This is the lower half of a small camera housing that hangs under a toy quadcopter. The electronics are laid into it before the upper half closes.

Datum: joint between the halves z = 0, lens front y = 0 toward the rear, centreline x = 0; mm.

- Upper half: outline at the joint 22.4 × 34, corner radii 7 in front and 3.5 behind, wall 1.1. It has screw bosses at (±7.6, 9.5) for 1.4 × 6 tapping screws with 2.7 heads, and is 4.6 deep.
- Lens: 4.4 barrel on the joint plane, with a 6.5 square block from y = 3.0 to 6.4.
- Circuit board: 17.6 × 19 × 0.8, corner radii 2.4, centred at y = 22.1, underside z = −0.9. It gives off 0.9 W.
- Leads: three of 0.6 cross the joint at x = −11.2, y = 26, in a notch 2.4 wide and 0.6 deep in the upper half's rim.
- Ground clearance allows up to 15 below the joint.
- Total mass of the camera: 5 g; falls from 1 m onto grass.
- Annual quantity: 100,000.

Everything is dropped in from above, so this half is a tray that must hold the parts without any fixing until it is closed. It is 4.6 mm deep, with 1.1 mm walls, injection moulded in ABS and parted at the joint.

The joint cuts the lens hole in half, so the lens is laid in, not threaded. Ribs around its block hold it square. Four pads carry the board at its sides.

Four more ribs stand at the board's sides and rear with 0.1 mm of play and reach 1.5 mm above the joint. They locate the board sideways and toward the rear, and then the upper half sideways and toward the front. The other way, the screw bosses stop the board after 0.7 mm, and the lens block and the screws stop the upper half within 0.2 mm, so no separate pins are needed.

Two bosses take the screws from below. Their heads are sunk to 2.1 mm under the joint, which leaves 3.9 mm of screw in the upper half's 4.6 mm: 2.8 mm of full thread, twice the diameter, and a point of 1.1 mm.

Three slots of 11 × 1.3 mm under the board let its heat out. The lower edge is rounded by 2.8 mm.

The model, in CadQuery:

```python
"""Camera bottom. The origin is the drone's: the joint, here called the seam, lies at z = -9.9, and the lens front at y = -49."""

import cadquery as cq

BOSS_DRAFT = 1
PLAY = 0.1
BELLY = -5
CLEARANCE = 1.7
WELL = 3.1
WELL_BOSS_D = 5.3
CAMERA_HALF_WIDTH, CAMERA_FRONT = 11.2, -49
CAMERA_REAR = -15
CAMERA_TOP, CAMERA_BOTTOM = BELLY - 0.3, -14.5
CAMERA_SEAM = (CAMERA_TOP + CAMERA_BOTTOM) / 2
CAMERA_CORNER, CAMERA_ROUND = 7, 2.8
CAMERA_WALL = 1.1
LENS_D, LENS_BLOCK, LENS_BACK = 4.4, 6.5, CAMERA_FRONT + 6.4
CAMERA_SCREWS = [(-7.6, -39.5), (7.6, -39.5)]
CAMERA_SCREW_SEAT = CAMERA_SEAM - 2.1
CAMERA_BOARD_SIZE, CAMERA_BOARD_Y, CAMERA_BOARD_Z = (17.6, 19, 0.8), -26.9, CAMERA_SEAM - 0.9
CAMERA_PILOT = 1.5


def posts(d, z0, z1, draft=BOSS_DRAFT):
    """A round boss or core pin of diameter d at z0 for each screw, which narrows toward z1."""
    return (
        cq.Workplane("XY", origin=(0, 0, z0))
        .pushPoints(CAMERA_SCREWS)
        .circle(d / 2)
        .extrude(z1 - z0, taper=draft)
    )


def pad(x0, x1, y0, y1, z0, z1, draft=0):
    """A rib, pad or pocket with that rectangle at z0."""
    return (
        cq.Workplane("XY", origin=((x0 + x1) / 2, (y0 + y1) / 2, z0))
        .rect(abs(x1 - x0), abs(y1 - y0))
        .extrude(z1 - z0, taper=draft)
    )


def camera_plan(inset):
    return (
        cq.Sketch()
        .push([(0, (CAMERA_FRONT + CAMERA_REAR) / 2)])
        .rect(2 * (CAMERA_HALF_WIDTH - inset), CAMERA_REAR - CAMERA_FRONT - 2 * inset)
        .reset()
        .vertices("<Y")
        .fillet(CAMERA_CORNER - inset)
        .reset()
        .vertices(">Y")
        .fillet(3.5 - inset)
        .reset()
    )


def camera_skin(inset):
    """The half below the housing's seam."""
    z = CAMERA_SEAM + inset
    return (
        cq.Workplane("XY", origin=(0, 0, z))
        .placeSketch(camera_plan(inset))
        .extrude(CAMERA_SEAM - CAMERA_BOTTOM, taper=2)
        .mirror("XY", (0, 0, z))
        .faces("<Z")
        .edges()
        .fillet(CAMERA_ROUND - inset)
    )


def camera_port():
    """The hole for the lens, which the seam cuts in half."""
    return (
        cq.Workplane("XZ", origin=(0, CAMERA_FRONT, CAMERA_SEAM))
        .circle(LENS_D / 2 + PLAY)
        .extrude(3.5, both=True)
    )


def camera_seats(board_face):
    """Ribs round the lens block and pads at the board's sides."""
    wall, lens = CAMERA_BOTTOM + CAMERA_WALL / 2, LENS_BLOCK / 2 + PLAY
    seats = pad(
        -lens - CAMERA_WALL, lens + CAMERA_WALL,
        CAMERA_FRONT, LENS_BACK + PLAY + CAMERA_WALL,
        wall, CAMERA_SEAM - 1.2,
    ).cut(pad(-lens, lens, LENS_BACK - 3.5, LENS_BACK + PLAY, CAMERA_SEAM, CAMERA_SEAM - lens))
    for side in (-1, 1):
        for y in (CAMERA_BOARD_Y - 7, CAMERA_BOARD_Y + 8):
            seats = seats.union(
                pad(side * 7, side * (CAMERA_HALF_WIDTH - 0.7), y - 0.6, y + 0.6, wall, board_face, 0.6)
            )
    return seats.intersect(camera_skin(CAMERA_WALL / 2))


def camera_pilots():
    """Four ribs stand round the board and reach over the seam, where they locate the top half."""
    width, length, _ = CAMERA_BOARD_SIZE
    foot, top = CAMERA_BOTTOM + CAMERA_WALL / 2, CAMERA_SEAM + CAMERA_PILOT
    above = cq.Workplane("XY", origin=(0, 0, CAMERA_SEAM)).box(50, 150, 10, centered=(True, True, False))
    upper = (
        cq.Workplane("XY", origin=(0, 0, CAMERA_SEAM))
        .placeSketch(camera_plan(CAMERA_WALL + PLAY / 2))
        .extrude(top - CAMERA_SEAM, taper=4)
    )
    room = camera_skin(CAMERA_WALL / 2).cut(above).union(upper)
    ribs = (
        pad(width / 2 + PLAY, CAMERA_HALF_WIDTH, CAMERA_BOARD_Y - 0.6, CAMERA_BOARD_Y + 0.6, foot, top, 0.6)
        .union(pad(4.6, 5.8, CAMERA_BOARD_Y + length / 2 + PLAY, CAMERA_REAR, foot, top, 0.6))
        .mirror("YZ", union=True)
    )
    return ribs.intersect(room)


def make_camera_bottom():
    bosses = posts(WELL_BOSS_D, CAMERA_BOTTOM, CAMERA_SEAM).intersect(camera_skin(CAMERA_WALL / 2))
    # cooling slots
    slots = (
        cq.Workplane("XY", origin=(0, CAMERA_BOARD_Y, CAMERA_BOTTOM))
        .rarray(3.5, 1, 3, 1)
        .slot2D(11, 1.3, 90)
        .extrude(CAMERA_WALL + 0.5)
    )
    return (
        camera_skin(0)
        .cut(camera_skin(CAMERA_WALL))
        .union(camera_seats(CAMERA_BOARD_Z))
        .union(bosses)
        .union(camera_pilots())
        .cut(camera_port())
        .cut(posts(WELL, CAMERA_BOTTOM - 1, CAMERA_SCREW_SEAT, 0.6))
        .cut(posts(CLEARANCE, CAMERA_BOTTOM, CAMERA_SEAM, 0))
        .cut(slots)
    )


result = make_camera_bottom()
```
